On the left of a farm drone, a fixed side beam ends and a folding arm begins; this part joins them. Take the arm's upright pivot as the origin, with x toward the machine's centre and y forward. The beam is 25.4 wide and 31.75 high, ends at x = 11, and has M4 threads in its top and bottom at x = 19 and 33. The pivot post is 31.75 long with an M5 thread in each end.

The arm points to -x, folds 90° forward and may go 1° past open. Its shoulder starts 28 mm out and reaches 23 mm to the rear. A 7 mm screw head under the arm, 12 mm out from the pivot, needs a stop at both ends of travel. A self-clinching spring plunger for an 8.5 mm hole locks the arm from below at x = -24. The rotor lifts 42 N at 160 mm from the pivot and twists with 1.4 N m. The part works outdoors, and 150 are needed a year.

Post and beam are equally high, so a channel with 31.75 mm between its flanges can grip both. It is laser-cut from 1.9 mm 5052-H32 and folded twice at an inside radius of 2.5, which this alloy takes without cracking.

The rotor's 42 N × 0.16 m = 6.7 N m becomes a pull in one flange and a push in the other: 6.7 / 0.0337 = 200 N each, in the plane of the sheet. The web stands at the rear and the front is open, so the arm can swing forward. The channel ends 27 mm outboard, which keeps the web clear of the arm's shoulder at 28.

A curved slot, 7.5 wide, in the lower flange guides the screw head, and its ends are the stops. A round tongue on the same flange gives the plunger's hole metal all round. That hole is reamed after folding, in a jig on the pivot holes, so bending errors don't shift the lock.

The part in CadQuery (millimetres):

```python
"""Left elbow."""

import math
import cadquery as cq

M4_CLEAR = 4.5
GAP = 31.75  # between the flanges: the height of the side beam and of the pivot post
ELBOW_R = 415
ELBOW_FOLD = 90
PIVOT_HOLE = 5.2
LATCH_R = 24
LATCH_HOLE = 8.5
STOP_R = 12
STOP_HEAD = 7
STOP_SLOT = 7.5
STOP_OVER = 1
BEAM_ELBOW_POSTS = (ELBOW_R - 33, ELBOW_R - 19)
CHANNEL_IN, CHANNEL_OUT, CHANNEL_WEB, CHANNEL_OPEN = 40, 27, 17.5, 26.5
CHANNEL_T, CHANNEL_BEND, CHANNEL_CORNER, CHANNEL_TONGUE = 1.9, 2.5, 4, 20


def stop_slot(fold):
    """The track of the stop screw's head about a pivot; the head meets its ends just past open, and folded."""
    short = math.degrees((STOP_SLOT - STOP_HEAD) / 2 / STOP_R)
    way = math.copysign(1, fold)
    start = way * (short - STOP_OVER)
    end = start + fold + way * (STOP_OVER - 2 * short)
    middle = (start + end) / 2
    inner, outer = STOP_R - STOP_SLOT / 2, STOP_R + STOP_SLOT / 2

    def polar(r, angle):
        return r * math.cos(math.radians(angle)), r * math.sin(math.radians(angle))

    return (
        cq.Workplane("XY")
        .moveTo(*polar(outer, start))
        .threePointArc(polar(outer, middle), polar(outer, end))
        .tangentArcPoint(polar(inner, end), relative=False)
        .threePointArc(polar(inner, middle), polar(inner, start))
        .tangentArcPoint(polar(outer, start), relative=False)
        .close()
    )


def make_right_elbow():
    """A channel about the pivot, open to the front; a tongue on its lower flange carries the plunger."""
    length = CHANNEL_IN + CHANNEL_OUT
    inside = (
        cq.Workplane("XY", origin=(-CHANNEL_IN, CHANNEL_T - CHANNEL_WEB, 0))
        .box(length, 2 * CHANNEL_IN, GAP, centered=(False, False, True))
        .edges("|X and <Y")
        .fillet(CHANNEL_BEND)
    )
    channel = (
        cq.Workplane("XY", origin=(-CHANNEL_IN, -CHANNEL_WEB, 0))
        .box(length, CHANNEL_WEB + CHANNEL_OPEN, GAP + 2 * CHANNEL_T, centered=(False, False, True))
        .edges("|X and <Y")
        .fillet(CHANNEL_BEND + CHANNEL_T)
        .cut(inside)
        .edges("|Z and >Y")
        .fillet(CHANNEL_CORNER)
    )
    tongue = (
        cq.Workplane("XY", origin=(LATCH_R, 0, -GAP / 2))
        .circle(CHANNEL_TONGUE / 2)
        .extrude(-CHANNEL_T)
    )
    pivot = cq.Workplane("XY").circle(PIVOT_HOLE / 2).extrude(GAP, both=True)
    posts = (
        cq.Workplane("XY")
        .pushPoints([(x - ELBOW_R, 0) for x in BEAM_ELBOW_POSTS])
        .circle(M4_CLEAR / 2)
        .extrude(GAP, both=True)
    )
    latch = cq.Workplane("XY", origin=(LATCH_R, 0, 0)).circle(LATCH_HOLE / 2).extrude(-GAP)
    return (
        channel.union(tongue)
        .cut(pivot)
        .cut(posts)
        .cut(stop_slot(ELBOW_FOLD).extrude(-GAP))
        .cut(latch)
    )


elbow = make_right_elbow().mirror("YZ")

result = elbow
```
